In a watch screwdriver's swivel head, this disc closes the finger face and takes the push of a steel pivot pin. Take the seat's ledge as datum.

- Seat: an 8.0 mm bore in a yellow acetal head, with a flat ledge that is open inside 6.3 mm.
- The pin's flat end, 1.2 mm across, turns against the disc's centre, level with the ledge.
- The head's finger dish has a 27.8 mm radius and its lowest point 1.2 mm above the ledge; the disc must complete it without a step.
- Thrust is 30 N at most. If the finger presses only on the head's rim, all of it tries to push the disc out.
- The pin must turn easily with no oil.
- Permanent closure is acceptable; dirt and sweat must stay out.
- Yearly need: 10,000, in the head's yellow.

Acetal suits both jobs: it runs dry on steel, and it welds to a head of the same plastic. The piece is injection moulded and ultrasonically welded, which adds no screw or glue under the finger.

The disc is 8.2 mm across, 0.2 mm wider than its seat, and this excess melts into a shear joint. A 0.4 mm bevel brings the lower edge to 7.4 mm, so the disc centres itself before the weld starts, and still lands on the ledge.

The joint is about 1.2 mm high all round, or 30 mm², so 30 N on it makes only 1 MPa. Under the pin's end the same thrust gives 30 / 1.14 = 26 MPa, which acetal bears. The underside is plain and flat, as a thrust face should be. The top is hollowed to the dish's 27.8 mm radius, which leaves 1.2 mm in the middle and about 1.5 mm at the edge.

CAD program (FreeCAD, mm):

```python
"""Cap. Along z from its underside; its top completes the dish."""

import FreeCAD as App
import Part
from FreeCAD import Vector

DISH_D, DISH_DEPTH = 10.5, 0.5
CAP_D, CAP_T, CAP_LEAD = 8.0, 1.2, 0.4
SHEAR = 0.2  # the cap is so much wider than its seat, and this melts in the ultrasonic weld
DISH_R = (DISH_D**2 / 4 + DISH_DEPTH**2) / (2 * DISH_DEPTH)

cap = Part.makeCylinder((CAP_D + SHEAR) / 2, CAP_T + DISH_DEPTH)
cap = cap.makeChamfer(CAP_LEAD, [e for e in cap.Edges if e.BoundBox.ZMax < CAP_LEAD])
cap = cap.cut(Part.makeSphere(DISH_R, Vector(0, 0, CAP_T + DISH_R)))

result = cap
Part.show(result)
```
